We need 500 hose connectors a year for a glass vacuum adapter. Each carries gas from the adapter's side to a pump hose.

Measure from the joint face, along the connector's horizontal axis. At 0 it meets a lip of borosilicate glass 3.3, 10 mm outside with a 6 mm bore, and the joint must be gas-tight. The connector may reach 26 mm from there. The hose is thick vacuum hose of 8 mm bore, pushed on by hand over about 18 mm, and it must seal without a clamp.

The hose should hold against a 35 N pull. A mishap may put 30 N across the free end. Inside is full vacuum, with solvent vapour; washing involves bleach, and drying reaches 180 °C. Keep the gas bore at 4 mm or more.

Sealing without a clamp means the hose must be stretched, and more than once. Three ridges measure 9.9, 9.4 and 8.9 mm over their crests, stretching the 8 mm bore by 24, 18 and 11%. The smallest is at the free end, so the push builds up in steps. Gentle fronts ease the hose on; steep backs resist the pull, which is still to be tested.

The material is borosilicate glass 3.3, to fuse with the lip. The ridges are rolled over a pin, which keeps the bore plain at 4.5 mm. The 7 mm tip enters the hose freely and keeps a 1.25 mm wall.

The root starts at the lip's 10 and 6 mm and curves gently into an 8.6 mm waist. There 30 N at the end of the 22 mm barb gives 30 × 19 / 60 mm³ = 9.5 MPa. That is for a brief mishap, so a heavy hose needs support.

The model, in OpenSCAD:

```openscad
// Hose barb, drawn upright: the joint face is at z = 0 and the free end points up; in use the axis is horizontal.

$fn = 96;

POLISH = 0.4;  // radius of a fire-polished edge
BLEND_R = 3;
PORT_DS = [13.5, 10];  // the adapter's lip: at its root inside the adapter, at the joint face
PORT_BORES = [9, 6];
BARB_L = 22;
BARB_BORE = 4.5;
TIP_D = 7;
WAIST_D = 8.6;
WAIST_AT = 2.5;
FLARE_R = 12;
RIDGE_DS = [10, 9.5, 9];
RIDGE_PITCH = 5;
RIDGE_H = 0.7;
RIDGE_BACK = 0.9;
RIDGE_R = 0.6;

// Flared root, waist and three ridges with their steep backs to the body.
function barb_outside() = let (n = len(RIDGE_DS)) [
    [PORT_DS[1] / 2, 0],
    [WAIST_D / 2, WAIST_AT, FLARE_R],
    for (i = [0 : n - 1])
        let (r = RIDGE_DS[i] / 2, z = BARB_L - (n - i) * RIDGE_PITCH)
            each [[r - RIDGE_H, z - RIDGE_BACK, RIDGE_R], [r, z, RIDGE_R]],
    [RIDGE_DS[n - 1] / 2 - RIDGE_H, BARB_L - RIDGE_PITCH / 2, BLEND_R],
    [TIP_D / 2, BARB_L, POLISH]
];

// Polished mouth, bore and flared root, from the tip down.
function barb_inside() = [
    [BARB_BORE / 2, BARB_L, POLISH],
    [BARB_BORE / 2, WAIST_AT, FLARE_R],
    [PORT_BORES[1] / 2, 0]
];

function unit(v) = v / norm(v);

// Arc of radius r that rounds the corner p between its neighbours a and b.
function corner_arc(a, p, b, r) =
    let (
        u = unit(a - p),
        v = unit(b - p),
        half = acos(u * v) / 2,
        centre = p + unit(u + v) * r / sin(half),
        start = p + u * r / tan(half) - centre,
        from = atan2(start[1], start[0]),
        sweep = sign(cross(v, u)) * (180 - 2 * half),
        steps = max(2, ceil($fn * abs(sweep) / 360))
    )
    [for (k = [0 : steps])
        let (t = from + sweep * k / steps)
            centre + r * [cos(t), sin(t)]];

// Closed profile of [r, z] points; a third number rounds that corner.
module section(profile) {
    n = len(profile);
    xy = [for (p = profile) [p[0], p[1]]];
    polygon([
        for (i = [0 : n - 1])
            each len(profile[i]) == 3
                ? corner_arc(xy[(i + n - 1) % n], xy[i], xy[(i + 1) % n], profile[i][2])
                : [xy[i]]
    ]);
}

module barb() {
    rotate_extrude()
        section(concat(barb_outside(), barb_inside()));
}

barb();
```
